Four spacers hold the two side plates of a drone's camera cage 20 mm apart. The plates are 3 mm thick with 3.2 mm holes, and an M3 screw enters each end of the spacer by up to 6.5 mm. At the nose, printed saddles of 6.2 mm bore sit round the spacer from 8 to 9.8 mm either side of its middle. Another spacer carries a printed holder, whose ribs close to a 5.92 mm circle and need something to bite on. In a nose-first landing the lower of the two nose spacers takes 125 N sideways at its middle. With four in each drone, 800 are needed a year.

Turned from 6061-T6 bar, the spacer is 20 mm long and 6 mm over its ends, which fits the 6.2 mm saddles and crushes the holder's ribs slightly. Each end has a diamond knurl 0.15 mm deep over about 6.6 mm, for the ribs to bite on.

A 2.5 mm hole, the M3 tapping size, runs right through and is threaded 7.5 mm deep from both ends, 1 mm more than the longest screw needs.

The smooth waist is 5 mm across. With 125 N in the middle of a 20 mm span the moment is 625 N mm, and the stress in the waist is 54 MPa. The alloy yields at about 275 MPa, so the waist can be slimmer than the ends.

CAD program (build123d, mm):

```python
"""Cross standoff. It stands on z = 0 with one end; its middle is at z = 10."""

from math import pi, radians, tan
from build123d import *

CAMERA_W = 20
M3 = 3
M3_CORE = 2.5
POST_D, POST_WAIST_D, POST_END_L, POST_SHOULDER, POST_EDGE = 6, 5, 6.6, 0.5, 0.3
POST_THREAD = 7.5
KNURL_STARTS, KNURL_LEAD, KNURL_DEEP, KNURL_TIP, KNURL_ANGLE = 16, 32, 0.15, 0.1, 155  # diamond knurl: V grooves of both hands
length = CAMERA_W

crest, root, waist, row = POST_D / 2, POST_D / 2 - KNURL_DEEP, POST_WAIST_D / 2, KNURL_LEAD / KNURL_STARTS / 2
half = [(M3_CORE / 2, length / 2), (M3_CORE / 2, POST_THREAD), (M3 / 2, POST_THREAD), (M3 / 2, 0), (crest - POST_EDGE, 0), (root, POST_EDGE - KNURL_DEEP),
        (root, POST_END_L - POST_SHOULDER + KNURL_DEEP), (waist, POST_END_L), (waist, length / 2)]
with BuildPart(mode=Mode.PRIVATE) as diamond:
    for r in (root - 0.08, crest - 0.02):
        along = row - KNURL_TIP / 2 - max(r - root, 0) * tan(radians(KNURL_ANGLE / 2))
        across = along * 2 * pi * root / KNURL_LEAD
        with BuildSketch(Plane.YZ.offset(r)):
            Polygon((across, 0), (0, along), (-across, 0), (0, -along))
    loft(ruled=True)
with BuildPart() as post:
    with BuildSketch(Plane.XZ.rotated((0, 0, 90 / KNURL_STARTS))):
        Polygon(*half, align=None)
    revolve(axis=Axis.Z)
    with Locations(*[Location((0, 0, k * row), (0, 0, 180 / KNURL_STARTS * k)) for k in range(int(POST_END_L / row) + 1)]), PolarLocations(0, KNURL_STARTS):
        add(diamond.part)
    with BuildSketch(Plane.XZ.rotated((0, 0, 90 / KNURL_STARTS))):
        Polygon((crest - POST_EDGE - row, -row), (crest + row, -row), (crest + row, POST_EDGE + row), align=None)
        Polygon((waist, POST_END_L), (crest + row, POST_END_L - POST_SHOULDER - row), (crest + row, POST_END_L + row), (waist, POST_END_L + row), align=None)
    revolve(axis=Axis.Z, mode=Mode.SUBTRACT)
    mirror(about=Plane.XY.offset(length / 2))

result = post.part
```
